- Job: joins the lower ends of two LED filaments in a sealed glass bulb, electrically and as their support.
- Datum: lamp axis, and the top face of the glass press that holds the mount.
- Press: solid oval, 10 × 6 mm, reaching 5.5 mm down. This piece is held in the hot glass at one end of the long axis. Two live leads pass through the other end, 2.8 mm along that axis from the centre. A 3.5 mm glass post rises on the axis.
- Filament tabs: 0.2 mm thick, 0.8 mm wide radially, at 45° either side of the press's long axis. At 1.5 mm above the datum their middles are 12.45 mm from the axis. They are spot welded.
- Load: half of each 0.16 g filament, at 50 g of shock. Current up to 15 mA.
- Surroundings: helium, with no gas seal to pass.
- 500,000 a year.

One bent wire can do the whole job: a hairpin whose closed end is locked in the glass and whose two arms reach the tabs. As it passes no gas seal, it needn't match the glass's expansion, so nickel-plated steel wire will do. It welds well and forms from coil.

The loop lies 4.5 mm deep in the press, with its legs 3 mm apart. They leave the glass 2.8 mm off centre, clear of the post. At 1.5 mm above the press each leg turns outwards and lies across its tab, running 0.9 mm past the weld.

The weld is 9.4 mm from the knee. At 50 g, half a filament pulls 0.039 N, so 0.4 mm wire sees 59 MPa. At 0.3 mm it would be 140 MPa, about the yield of soft steel. All bends have a 0.8 mm centreline radius, so one forming tool serves.

The part in OpenSCAD (millimetres):

```openscad
// Link wire. Z = 0 is the tip of the lamp's cap, 76.5 mm below the top face of the press; X runs along the press's long axis.

$fn = 96;

TURN = -45; // of the press, and all that lines up with it, about the lamp's axis
TAB_T = 0.2;
// middle of a filament, and its lean
CAGE_R = 9.7;
CAGE_Z = 96.4;
LEAN = 8.5;
WIRE_D = 0.4;
TIGHT_BEND = 0.8;
ARM_Z = 78;
OVERHANG = 0.9;
// the wires in the press
PINCH_X = 2.8;
PINCH_Y = 1.5;
LOOP_Z = 72;

function unit(v) = v / norm(v);

// v turned by angle a about the unit vector k
function turned(v, k, a) =
    v * cos(a) + cross(k, v) * sin(a) + k * (k * v) * (1 - cos(a));

// Tip and knee of a wire that rises from the press and lies across a filament's lower tab.
function arm(x_side, y_side) =
    let (
        reach = CAGE_R + (CAGE_Z - ARM_Z) * tan(LEAN),
        side = -(TAB_T + WIRE_D) / 2,
        turn = -TURN,
        knee = [PINCH_X, PINCH_Y, ARM_Z],
        weld = [
            reach * cos(turn) - side * sin(turn),
            reach * sin(turn) + side * cos(turn),
            ARM_Z
        ],
        tip = weld + unit(weld - knee) * OVERHANG
    )
    [for (p = [tip, knee]) [x_side * p.x, y_side * p.y, p.z]];

function link_path() =
    let (far_arm = arm(1, -1))
    concat(
        arm(1, 1),
        [[PINCH_X, PINCH_Y, LOOP_Z], [PINCH_X, -PINCH_Y, LOOP_Z]],
        [far_arm[1], far_arm[0]]
    );

// Direction of the leg that starts at point i
function heading(points, i) = unit(points[i + 1] - points[i]);

// Axis of the bend at point i
function bend_axis(points, i) = cross(heading(points, i - 1), heading(points, i));

// Where each ring of leg i starts, carried round the bends so that the wire doesn't twist
function ring_start(points, i) =
    i == 0 ? [0, 0, 1] : turned(ring_start(points, i - 1), bend_axis(points, i), 90);

// Circle about c, square to the unit vector along
function ring(c, along, start, d) =
    [for (j = [0 : $fn - 1])
        let (a = 360 * j / $fn)
        c + d / 2 * (start * cos(a) + cross(along, start) * sin(a))];

// Rings round the right-angled bend at point i
function bend(points, i, d, radius) =
    let (
        u = heading(points, i - 1),
        v = heading(points, i),
        k = bend_axis(points, i),
        start = ring_start(points, i - 1),
        steps = $fn / 4
    )
    [for (s = [0 : steps])
        let (a = 90 * s / steps)
        ring(
            points[i] + radius * (v * (1 - cos(a)) - u * (1 - sin(a))),
            turned(u, k, a),
            turned(start, k, a),
            d
        )];

// Round wire along points, level at its first leg, with a right angle at every corner
module wire(points, d, radius) {
    last = len(points) - 1;
    rings = concat(
        [ring(points[0], heading(points, 0), ring_start(points, 0), d)],
        [for (i = [1 : last - 1]) each bend(points, i, d, radius)],
        [ring(points[last], heading(points, last - 1), ring_start(points, last - 1), d)]
    );
    n = $fn;
    top = (len(rings) - 1) * n;

    polyhedron(
        points = [for (r = rings) each r],
        faces = concat(
            [[for (j = [0 : n - 1]) j]],
            [for (r = [0 : len(rings) - 2], j = [0 : n - 1])
                let (next = (j + 1) % n)
                [r * n + j, (r + 1) * n + j, (r + 1) * n + next, r * n + next]],
            [[for (j = [n - 1 : -1 : 0]) top + j]]
        ),
        convexity = 4
    );
}

wire(link_path(), d = WIRE_D, radius = TIGHT_BEND);
```
